- Job: left side wall of a six-legged walking toy; it carries one crank and three legs; 20,000 a year.
- Datum: crank axis. "Level" is the distance from the robot's middle plane.
- Crank: two bushes, 6 mm outside, with 9 mm flanges bearing at levels 25.5 and 30.9. Its 21 mm disc turns at levels 35.2 to 38.
- Outer legs: hips 42.5 mm ahead and behind, running against level 42.6. Each pivot ends in a 5.5 mm hexagon, 1.7 mm long, with an M3 screw and locknut.
- Middle leg: an 8.5 mm slot slides on a fixed guide 31 mm below, levels 42.8 to 47.8. A tie sits on the guide's end up to 55.4 and must not turn.
- Inside: motor base end, 24.5 mm wide, 22.65 behind, top 12 above; battery shelf bosses, 5.6 mm, 10 ahead and behind, 33.2 below; head boss, 5.6 mm, 34.3 ahead; head's side face at level 31, with a 5.5 mm pilot that enters the front hip's nut socket to level 34.7; 2 mm gear shaft, 14.15 behind, ending at level 33, its wheel reaching to level 24.6; battery drawer, reaching to level 33.2, its top 13.2 below, to be held down. 2.6 mm tapping screws pass through the wall into each boss and, 8 above, into the base; one more holds the tie on the guide.
- Loads: 25 N down at a hip; sideways 45 N on the guide, or 30 N on the tie at level 56.5, acting at the crank axis, where the tie holds the crank's outer end.

So many neighbours locate on this wall that I mould it in one piece, with every feature along the direction in which the mould opens. Polycarbonate takes the knocks. A 1.6 mm web inside a 4 mm rim keeps it light and stiff.

The crank's disc runs in a 22 mm cup, and the boss behind it holds both bushes in one line. Hip bosses stand out to level 42.6. Each has a hexagon socket outside for the pivot and one inside for the locknut, so no spanner is needed.

The guide for the middle leg is a hollow post, 12 mm at its root and 8.3 mm where the leg slides. Two flats on its end key the tie. Where the post steps down, the tie's 30 N × 13.9 mm = 417 N mm on about 50 mm³ makes 8 MPa in bending. The same force, 31 mm above the guide, also twists the post by 30 N × 31 mm = 930 N mm. That makes 9 MPa of shear at the step, on about 100 mm³, and 14 MPa at the flats, on about 67 mm³. So the flats are the weakest place: 14 MPa × √3 = 24 MPa, against polycarbonate's yield of about 60 MPa. On the inner face, a shallow pocket and collars locate base, shelf and head before their screws go in. A blind hole traps the gear shaft, and a rail holds the drawer down.

The model, in CadQuery:

```python
"""Left plate, drawn as the right one and mirrored at the end.

The origin is on the crank axis in the robot's middle plane: z is the level, y points up.
x points forward while the right plate is drawn, and backward in the result.
"""

import math
import cadquery as cq

DRAFT, FINE_DRAFT = 1, 0.6
PLAY = 0.2
LIGHT_GRIP = 0.03
LEAD_IN = 0.3
HIP_X = 42.5
POST_DROP = 31
PLATE_LEVEL, PLATE_T, WEB = 36, 4, 1.6
PLATE_IN, PLATE_OUT = PLATE_LEVEL - WEB / 2, PLATE_LEVEL + WEB / 2
HUB_T = 5
RIM = 1.5
EDGE_R = 0.5
THRUST_LEVEL = 42.6  # the faces that the legs run against
LEG_LEVEL = THRUST_LEVEL + PLAY + HUB_T / 2
HIP_CAP_LEVEL = LEG_LEVEL + HUB_T / 2 + PLAY
HUB_D = 9.6
M3_HOLE = 3.2
M3_NUT = (3, 5.5, 2.4, 1.6)
KEY_FLATS, KEY_L, SNUG = M3_NUT[1], (HUB_T - WEB) / 2, 0.06  # the pivot's hexagon: across flats (the locknut's too), depth of its socket, play in it
HIP_NUT_LEVEL, REAR_BOSS_END = THRUST_LEVEL - KEY_L - 2, 33
POST_D = 8.3
POST_SHOULDER_D = 12
POST_TOP = 55.4
POST_KEY_D, POST_FLATS = 8.1, 6.4  # the end that keys the tie
FRAME_HOLE = 2.8
FRAME_PILOT = 2.1
PLATE_END_R, PLATE_CROWN, PLATE_FLANK_R, PLATE_TIP, PLATE_TIP_R, PLATE_RIM = 11.5, 19.5, 120, (4, -47), 5, 1.8
PLATE_HOLE_AT, PLATE_HOLE_D = (25.5, -18), 6.5
PLATE_PEG_AT, PLATE_PEG_D, PLATE_PEG_END = (11.5, -10), 6, 27
MODULE = 0.5
SHIFT = 0.3
WHEEL_TEETH, PINION_TEETH, GEAR_TEETH = 24, 12, 44
WORM_D = 5
FACE_W = 3
PINION_W = 5.9
WHEEL_X = -MODULE * ((PINION_TEETH + GEAR_TEETH) / 2 + SHIFT)
MOTOR_X, MOTOR_Y = WHEEL_X - (MODULE * WHEEL_TEETH + WORM_D) / 2, 16.7
WHEEL_HUB_L = 0.5
WHEEL_OUT = MOTOR_Y + FACE_W / 2 + PINION_W + WHEEL_HUB_L
GEAR_SHAFT_D = 2
GEAR_SHAFT_L = 66
BUSH_D = 6
BUSH_L = 4
BUSH_FLANGE_D = 9
BUSH_FLANGE_T = 1.5
BEARING_IN, BEARING_BOSS_D = 25.5, 12.6
BUSH_GAP = 0.4
BEARING_OUT = BEARING_IN + 2 * (BUSH_L - BUSH_FLANGE_T) + BUSH_GAP
CUP_BORE = 22
CUP_D = 25.2
CUP_BACK = 33
BASE_W = 24.5
BASE_TOP = 12
BASE_SCREW_Z = 8
BASE_END_R = 5
BASE_BOSS_D = 5.6
BLOCK_T = 17.5
RAIL_Z, RAIL_T, RAIL_END, RAIL_REAR = PLATE_PEG_AT[1] - PLATE_PEG_D / 2, 1.2, 31, -21  # over the battery drawer
COVER_T = 1.3
COVER_TOP = RAIL_Z - PLAY
CARRIER_T = 1.8
CARRIER_SCREW_X = 10
CARRIER_TOP = COVER_TOP - COVER_T - BLOCK_T - 0.3
CARRIER_Z = CARRIER_TOP - CARRIER_T / 2
EAR_LEVEL = 31
EAR_R = 10.5
EAR_BOSS_X = -8.2


def meet(a, reach_a, b, reach_b):
    """The point at those distances from a and b, on the left of the way from a to b."""
    a, way = cq.Vector(a), cq.Vector(b) - cq.Vector(a)
    along = (reach_a ** 2 - reach_b ** 2 + way.Length ** 2) / (2 * way.Length)
    way = way.normalized()
    left = cq.Vector(-way.y, way.x, 0)
    return a + way * along + left * math.sqrt(reach_a ** 2 - along ** 2)


def flipped(rounds):
    return [(cq.Vector(-c.x, c.y, 0), r) for c, r in reversed(rounds)]


def belt(*rounds):
    """The outline along circles (centre, radius) that touch in turn, anticlockwise; a negative radius is a hollow.

    It starts and ends at the bottom, where a level line closes it.
    """
    down = cq.Vector(0, -1, 0)
    touches = [(b - a) * (1 / (ra - rb)) for (a, ra), (b, rb) in zip(rounds, rounds[1:])]
    normals = [down, *touches, down]
    start = rounds[0][0] + down * rounds[0][1]
    outline = cq.Workplane("XY").moveTo(start.x, start.y)
    for (centre, r), n1, n2 in zip(rounds, normals, normals[1:]):
        outline = outline.threePointArc(centre + (n1 + n2).normalized() * r, centre + n2 * r)
    return outline.close()


def disc(d, at=(0, 0)):
    return cq.Workplane("XY").center(*at).circle(d / 2)


def oblong(w, h, at=(0, 0)):
    return cq.Workplane("XY").center(*at).rect(w, h)


def flatted(d, flats, at=(0, 0)):
    r, y = d / 2, flats / 2
    x = math.sqrt(r ** 2 - y ** 2)
    return (
        cq.Workplane("XY").center(*at)
        .moveTo(-x, -y).lineTo(x, -y)
        .threePointArc((r, 0), (x, y))
        .lineTo(-x, y)
        .threePointArc((-r, 0), (-x, -y))
        .close()
    )


def hexagon(flats, at=(0, 0)):
    return cq.Workplane("XY").center(*at).polygon(6, flats / math.cos(math.pi / 6))


def raised(outline, start, end, draft=0):
    """Extrudes the outline from z = start to z = end; with draft it narrows on the way."""
    solid = outline.extrude(abs(end - start), taper=draft)
    if end < start:
        solid = solid.mirror("XY")
    return solid.translate((0, 0, start))


def mouth(d, z, way, at=(0, 0)):
    """The lead-in of a hole that starts at z and runs the given way."""
    return raised(disc(d + 2 * LEAD_IN, at), z, z + way * 2 * LEAD_IN, 45)


def hex_socket(part, flats, z, floor, at=(0, 0)):
    """Keeps a nut or a bush from turning; it opens at z with a lead-in."""
    lead_end = z + math.copysign(2 * LEAD_IN, floor - z)
    return (
        part
        .cut(raised(hexagon(flats, at), z, floor))
        .cut(raised(hexagon(flats + 2 * LEAD_IN, at), z, lead_end, 45))
    )


def root_fillet(part, z, *diameters, r=0.6):
    """Blends the round bosses of those diameters into the face at z."""
    def at_root(edge):
        return (
            edge.geomType() == "CIRCLE"
            and abs(edge.Center().z - z) < 0.01
            and any(abs(2 * edge.radius() - d) < 0.15 for d in diameters)
        )
    return part.edges().filter(at_root).fillet(r)


def plate_outline(inset=0):
    hip, tip = cq.Vector(HIP_X, 0, 0), cq.Vector(PLATE_TIP)
    crown_r = (PLATE_CROWN ** 2 + HIP_X ** 2 - PLATE_END_R ** 2) / (2 * (PLATE_CROWN - PLATE_END_R))
    flank = meet(hip, PLATE_END_R + PLATE_FLANK_R, tip, PLATE_TIP_R + PLATE_FLANK_R)
    front = [(tip, PLATE_TIP_R), (flank, -PLATE_FLANK_R), (hip, PLATE_END_R)]
    rounds = [*front, (cq.Vector(0, PLATE_CROWN - crown_r, 0), crown_r), *flipped(front)]
    return belt(*[(c, r - inset) for c, r in rounds])


def ribbed(thick, rim, level=0):
    """The plate's I-section: a web inside a rim."""
    half = (
        raised(plate_outline(), 0, thick / 2, DRAFT)
        .faces(">Z").edges().fillet(EDGE_R)
        .cut(raised(plate_outline(rim), thick / 2, WEB / 2, 2 * DRAFT))
    )
    return half.union(half.mirror("XY")).translate((0, 0, level))


def base_end(more, top):
    """The section at each end of the motor base, grown by more."""
    r, x = BASE_END_R + more, BASE_W / 2 + more
    neck = math.sqrt(r ** 2 - more ** 2)
    return (
        cq.Workplane("XY").center(MOTOR_X, BASE_SCREW_Z)
        .moveTo(-x, -more).lineTo(-neck, -more)
        .threePointArc((0, -r), (neck, -more))
        .lineTo(x, -more)
        .lineTo(x, top - BASE_SCREW_Z)
        .lineTo(-x, top - BASE_SCREW_Z)
        .close()
    )


def collar(part, at, end):
    """On a plate's inner face: locates a screw boss of the battery shelf or the head."""
    return (
        part
        .union(raised(disc(BASE_BOSS_D + 2.8, at), PLATE_IN, end, DRAFT))
        .cut(raised(disc(BASE_BOSS_D + PLAY / 2, at), PLATE_IN, end, -FINE_DRAFT))
        .cut(mouth(BASE_BOSS_D + PLAY, end, 1, at))
    )


post, front_hip, shaft, ear_screw = (0, -POST_DROP), (HIP_X, 0), (WHEEL_X, 0), (HIP_X + EAR_BOSS_X, 0)
rim_out = PLATE_LEVEL + PLATE_T / 2
plate = ribbed(PLATE_T, PLATE_RIM, PLATE_LEVEL)

# pocket for the motor base
plate = (
    plate
    .union(raised(base_end(PLAY + RIM, BASE_TOP + RIM), PLATE_IN, PLATE_IN - RIM))
    .cut(raised(base_end(PLAY / 2, BASE_TOP + PLAY / 2), PLATE_IN, PLATE_IN - RIM))
    .cut(raised(base_end(PLAY / 2 + LEAD_IN, BASE_TOP + PLAY / 2 + LEAD_IN), PLATE_IN - RIM, PLATE_IN - RIM + LEAD_IN, 45))
)

# collars that take the battery shelf's bosses, and the rail that holds the battery drawer down
for x in (-CARRIER_SCREW_X, CARRIER_SCREW_X):
    plate = collar(plate, (x, CARRIER_Z), PLATE_IN - RIM)
rail = oblong(PLATE_PEG_AT[0] - RAIL_REAR, RAIL_T, ((PLATE_PEG_AT[0] + RAIL_REAR) / 2, RAIL_Z + RAIL_T / 2 + 0.1))
plate = plate.union(raised(rail, PLATE_IN, RAIL_END, FINE_DRAFT))

# cup for the crank disc, and the boss for its bushes
plate = (
    plate
    .union(raised(disc(CUP_D), PLATE_LEVEL, rim_out, DRAFT))
    .union(raised(disc(CUP_D), PLATE_LEVEL, CUP_BACK, DRAFT))
    .union(raised(disc(BEARING_BOSS_D + 0.4), CUP_BACK, BEARING_IN, DRAFT))
    .union(raised(disc(5.4, shaft), PLATE_IN, WHEEL_OUT + PLAY, DRAFT))  # gear shaft's boss
    .union(raised(disc(PLATE_PEG_D, PLATE_PEG_AT), PLATE_IN, PLATE_PEG_END, DRAFT))
    .cut(raised(disc(CUP_BORE), rim_out, CUP_BACK + WEB, DRAFT))
    .cut(raised(disc(BUSH_FLANGE_D + 0.8), CUP_BACK + WEB, BEARING_OUT, DRAFT))
    .cut(raised(disc(BUSH_D - LIGHT_GRIP), BEARING_OUT, BEARING_IN))
    .cut(mouth(BUSH_D - LIGHT_GRIP, BEARING_OUT, -1))
    .cut(mouth(BUSH_D - LIGHT_GRIP, BEARING_IN, 1))
    .cut(raised(disc(GEAR_SHAFT_D + PLAY / 2, shaft), GEAR_SHAFT_L / 2 + 2 * PLAY, WHEEL_OUT, -FINE_DRAFT))
    .cut(mouth(GEAR_SHAFT_D + 1.5 * PLAY, WHEEL_OUT + PLAY, 1, shaft))
    .cut(raised(disc(PLATE_PEG_D / 2, PLATE_PEG_AT), PLATE_PEG_END, PLATE_IN, DRAFT))
)

# ring that the head sits on
plate = (
    plate
    .union(raised(disc(2 * EAR_R - 1, front_hip), PLATE_IN, EAR_LEVEL, DRAFT))
    .cut(raised(disc(2 * EAR_R - 4, front_hip), EAR_LEVEL, PLATE_IN, DRAFT))
)
plate = collar(plate, ear_screw, EAR_LEVEL)

# hip bosses: the pivot bush is keyed in from outside, the locknut wedges in its socket from inside
for x, end in (-HIP_X, REAR_BOSS_END), (HIP_X, EAR_LEVEL):
    plate = (
        plate
        .union(raised(disc(HUB_D + 0.4, (x, 0)), PLATE_OUT, THRUST_LEVEL, DRAFT))
        .union(raised(disc(HUB_D - 0.4, (x, 0)), PLATE_IN, end, DRAFT))
    )
    plate = hex_socket(plate, KEY_FLATS + SNUG, THRUST_LEVEL, THRUST_LEVEL - KEY_L, (x, 0))
    # KEY_FLATS is the width at the bottom of the nut's socket
    nut_mouth = KEY_FLATS + 2 * (HIP_NUT_LEVEL - end) * math.tan(math.radians(FINE_DRAFT))
    plate = (
        plate
        .cut(raised(hexagon(nut_mouth, (x, 0)), end, HIP_NUT_LEVEL, FINE_DRAFT))
        .cut(raised(hexagon(KEY_FLATS + 3 * LEAD_IN, (x, 0)), end, end + 2 * LEAD_IN, 45))
        .cut(raised(disc(M3_HOLE, (x, 0)), HIP_NUT_LEVEL, THRUST_LEVEL))
    )

# hollow post that guides the middle leg and carries the tie
plate = (
    plate
    .union(raised(disc(POST_SHOULDER_D, post), PLATE_OUT, THRUST_LEVEL, DRAFT))
    .union(raised(disc(POST_D, post), THRUST_LEVEL, HIP_CAP_LEVEL - PLAY / 2, FINE_DRAFT))
    .union(raised(flatted(POST_KEY_D, POST_FLATS, post), HIP_CAP_LEVEL - PLAY / 2, POST_TOP, FINE_DRAFT))
    .cut(raised(disc(POST_D, post), PLATE_IN, THRUST_LEVEL - 2, DRAFT))
    .cut(raised(disc(POST_D - 3.6, post), THRUST_LEVEL - 2, THRUST_LEVEL + 2, DRAFT))
    .cut(raised(disc(FRAME_PILOT + 0.1, post), POST_TOP, THRUST_LEVEL + 4, FINE_DRAFT))
)
plate = root_fillet(plate, PLATE_OUT, POST_SHOULDER_D, HUB_D + 0.4, CUP_D)
plate = root_fillet(plate, CUP_BACK, BEARING_BOSS_D + 0.4)

for at in (MOTOR_X, BASE_SCREW_Z), (-CARRIER_SCREW_X, CARRIER_Z), (CARRIER_SCREW_X, CARRIER_Z), ear_screw:
    plate = plate.cut(raised(disc(FRAME_HOLE, at), PLATE_IN, PLATE_OUT))
for way in (-1, 1):
    plate = plate.cut(raised(disc(PLATE_HOLE_D, (way * PLATE_HOLE_AT[0], PLATE_HOLE_AT[1])), PLATE_IN, PLATE_OUT))

result = plate.mirror("YZ")
```
